- Top plate of a plucked instrument's sound box: it radiates the sound and carries the clamp that holds the tines.
- Datum: middle of the front edge, y rearward.
- Glued on mahogany walls whose outline tapers from 135 mm at y = 0 to 114 at y = 185, corners R8. Side rims are 9 mm wide, end rims 8.
- Thumb balls rest on both long edges, 32 mm from the front. The walls are hollowed there, 3.7 mm deep at the joint, leaning 30° from upright.
- A block is glued beneath from y = 147 to 169. Five ST3.5 screws pass into it at y = 158, x = 0, ±22, ±44, and must grip only the block.
- Two strips are glued across the top face, centred on x = 0: the bridge, 113 x 9 mm, at y = 132 and the backrest, 108 x 9 mm, at y = 168.
- Steady loads down: 500 N along y = 132, 1,250 N along y = 163.5, 600 N along y = 168. A thumb may press 50 N anywhere.
- The 0.45 litre of air inside should resonate near 400 Hz. The back has two 8 mm holes for the fingers to cover.
- Damp hands; 20,000 a year.

This plate must be thin enough to vibrate and still carry a lasting load. It is 4 mm mahogany with the grain lengthwise, so that the strong direction runs from the front wall to the block.

For a thumb beside the sound hole, count only a 30 mm strip spanning y = 8 to 147: 50 x 60 x 79 / 139 / 80 ≈ 21 MPa. A 3 mm plate would see 38 MPa and sag 2.4 times as far.

A 30 mm hole at y = 68 tunes the air to about 400 Hz by estimate while the fingers cover the two holes in the back; open, these raise it to about 475 Hz. The screw holes are 4.5 mm, so the 3.5 mm threads pass freely.

The scallops carry on the walls' 30° slope and reach 6 mm deep at the top face, before the upper edge is rounded at R3. Everything is reached from above, so the plate is routed in one set-up, then lacquered with the glue face masked. On top, the footprints of bridge and backrest are masked too, 0.5 mm inside their outlines, so that both are glued to bare wood and none shows.

The model, in FreeCAD:

```python
"""Soundboard."""

from math import atan, degrees, radians, tan

import FreeCAD as App
import Part
from FreeCAD import Vector

LENGTH, FRONT_W, REAR_W, HEIGHT = 185, 135, 114, 35
CORNER_R, EDGE_R = 8, 3
SCALLOP_Y, SCALLOP_R, SCALLOP_IN, SCALLOP_LEAN = 32, 85, 6, 30  # hand rests: middle, radius, depth at the top, lean from upright
HOLE_Y, HOLE_D = 68, 30
TOP_T, BACK_T = 4, 3  # soundboard and back
TAPER = atan((FRONT_W - REAR_W) / 2 / LENGTH)
RIGHT_SIDE = App.Placement(
    Vector(FRONT_W / 2, 0, BACK_T), App.Rotation(Vector(0, 0, 1), degrees(TAPER))
)
BAR_Y = 152.5
SCREWS, SCREW_PITCH, SCREW_Y = 5, 22, BAR_Y + 5.5
TOP_HOLE_D = 4.5
SCREW_XS = [(i - (SCREWS - 1) / 2) * SCREW_PITCH for i in range(SCREWS)]


def is_upright(edge):
    return isinstance(edge.Curve, Part.Line) and abs(edge.Curve.Direction.z) > 0.99999


def outer_edges(shape):
    """The edges of a right half that don't lie in the middle plane."""
    return [e for e in shape.Edges if e.BoundBox.XMax > 1]


def box_form():
    """The outside of the box, which plates and side walls share."""
    high = HEIGHT - BACK_T
    flare = high * tan(radians(SCALLOP_LEAN))
    # the cone runs on above the box
    scallop = Part.makeCone(SCALLOP_R - flare, SCALLOP_R + flare, 2 * high)
    scallop.Placement = RIGHT_SIDE * App.Placement(
        Vector(SCALLOP_R - SCALLOP_IN, SCALLOP_Y, 0), App.Rotation()
    )
    outline = Part.makePolygon([
        Vector(0, 0, 0),
        Vector(FRONT_W / 2, 0, 0),
        Vector(REAR_W / 2, LENGTH, 0),
        Vector(0, LENGTH, 0),
        Vector(0, 0, 0),
    ])
    half = Part.Face(outline).extrude(Vector(0, 0, HEIGHT))
    half = half.makeFillet(CORNER_R, [e for e in outer_edges(half) if is_upright(e)])
    half = half.cut([scallop], 1e-7)
    half = half.makeFillet(EDGE_R, [e for e in outer_edges(half) if not is_upright(e)])
    return half.fuse(half.mirror(Vector(0, 0, 0), Vector(1, 0, 0))).removeSplitter()


above = Part.makeBox(2 * FRONT_W, 3 * LENGTH, HEIGHT, Vector(-FRONT_W, -1.5 * LENGTH, 0))

holes = [Part.makeCylinder(HOLE_D / 2, TOP_T, Vector(0, HOLE_Y, 0))]
holes += [Part.makeCylinder(TOP_HOLE_D / 2, TOP_T, Vector(x, SCREW_Y, 0)) for x in SCREW_XS]

board = box_form().translated(Vector(0, 0, TOP_T - HEIGHT)).common(above)
board = board.cut(holes).removeSplitter()

result = board
Part.show(result)
```
